- The floor of a blower wheel 280 mm across: it joins the hub to 36 blades and closes the wheel below. Air enters from above.
- Datum: the axis, and the underside of the disc's rim.
- Blades: 1 mm sheet, curved to 16 mm radius, between radii 119 and 139 mm. Their tabs, 5 mm shorter at each end, pass down through the disc and are staked under it.
- Hub: a 24 mm spigot enters from above; its shoulder, 32 mm across, sits at z 31.2.
- The cage of blades is 98 mm high and must not wobble on the hub.
- Speed up to 1250 rpm, torque up to 2.4 N m. Each 18 g blade pulls outward with 0.018 x 131² x 0.129 = 40 N, half of it on this disc.
- A fixed plate lies 9 mm below the rim.
- Indoor air, 0 to 40 °C; 300 a year.

Wobble matters more here than strength. A flat disc of thin sheet bends easily when the tall cage tips on its hub. I dish it instead: a cone rises 30 mm between radii 108 and 20 mm, and carries the tipping load mostly along the sheet. It also brings the hub nearer to the middle of the cage's height.

DC01 steel, 1.2 mm thick, is soft enough to be dished in one stroke of a press from a laser-cut round. The hub hole and the slots are punched afterwards, on an indexing table, so that forming can't shift them. That keeps the blades evenly spaced.

Outside the cone the rim is flat, so the blades stand square. Each slot is 1.2 mm wide, which leaves a 1 mm tab 0.1 mm on either side. The 24.1 mm hole centres the hub's spigot for welding. Disc and hub are then zinc plated together.

The model, in build123d:

```python
"""Wheel disc. Dished up to the hub, so that the cage can't wobble on it."""

import math
from build123d import *

SHEET = 1.2  # the disc
THIN = 1.0  # the blades
WHEEL_D = 280
BLADES, BLADE_DEPTH, BLADE_R = 36, 20, 16
BLADE_TIP, BLADE_SHOULDER = WHEEL_D / 2 - 1, 5
DISH_DEPTH, DISH_RADII, DISH_BEND = 30, (20, 108), 10  # the cone that stiffens the disc, from its crown to its foot
HUB_SPIGOT = 24
Z = Vector(0, 0, 1)
CUT = Mode.SUBTRACT


def pair(offset, middle=0):
    return (middle - offset, middle + offset)


def setback(radius, into, out):
    """From a corner to where its bend begins."""
    return radius * math.tan(math.radians(into.get_angle(out) / 2))


def folded(corners, t, radii=None):
    """Section of a folded strip: corners lie on one face, with the metal on their left; radii are inside."""
    corners = [Vector(*corner) for corner in corners]
    ways = [(b - a).normalized() for a, b in zip(corners, corners[1:])]
    lefts = [Z.cross(way) for way in ways]
    edges = [Edge.make_line(corners[k], corners[k] + lefts[k] * t) for k in (0, -1)]
    for depth in (0, t):
        last = corners[0] + lefts[0] * depth
        for k, inside in enumerate(radii or [t] * (len(corners) - 2)):
            hand = math.copysign(1, ways[k].cross(ways[k + 1]).Z)
            r = inside + t * (hand > 0)
            centre = corners[k + 1] - ways[k] * setback(r, ways[k], ways[k + 1]) + lefts[k] * hand * r
            arc = [centre + left * (depth - hand * r) for left in (lefts[k], (lefts[k] + lefts[k + 1]).normalized(), lefts[k + 1])]
            edges += [Edge.make_line(last, arc[0]), Edge.make_three_point_arc(*arc)]
            last = arc[2]
        edges.append(Edge.make_line(last, corners[-1] + lefts[-1] * depth))
    section = Face(Wire(edges))
    return section if section.normal_at().Z > 0 else -section


def vane_arc(outer, depth, radius):
    """A forward-curved blade on the x axis of a wheel that turns anticlockwise: its centre, the way to its middle, and half its angle."""
    heel, tip = Vector(outer - depth, 0), Vector(outer, 0).rotate(Axis.Z, math.degrees(0.45 * depth / outer))
    chord = tip - heel
    centre = (heel + tip) / 2 + Z.cross(chord.normalized()) * math.sqrt(radius ** 2 - chord.length ** 2 / 4)
    return centre, ((heel + tip) / 2 - centre).normalized(), math.degrees(math.asin(chord.length / 2 / radius))


def vane(outer, depth, radius, t, trim=0.0):
    """Section of that blade; trim shortens both ends."""
    centre, middle, half = vane_arc(outer, depth, radius)
    half -= math.degrees(trim / radius)
    hollow, back = ([centre + middle.rotate(Axis.Z, turn) * r for turn in (-half, 0, half)] for r in pair(t / 2, radius))
    return Face(Wire([Edge.make_three_point_arc(*back), Edge.make_line(back[2], hollow[2]),
                      Edge.make_three_point_arc(*hollow[::-1]), Edge.make_line(hollow[0], back[0])]))


def blade_slots():
    """A slot for the tab of each blade."""
    with BuildSketch() as slots:
        with PolarLocations(0, BLADES):
            add(vane(BLADE_TIP, BLADE_DEPTH, BLADE_R, THIN + 0.2, BLADE_SHOULDER - 0.1))
    return slots.sketch


def dish_section(inner, outer):
    crown, foot = DISH_RADII
    return folded([(inner, DISH_DEPTH), (crown, DISH_DEPTH), (foot, 0), (outer, 0)], SHEET, [DISH_BEND] * 2)


with BuildPart() as disc:
    with BuildSketch(Plane.XZ):
        add(dish_section(HUB_SPIGOT / 2 + 0.05, WHEEL_D / 2))
    revolve(axis=Axis.Z)
    extrude(blade_slots(), SHEET, dir=Z, mode=CUT)

result = disc.part
```
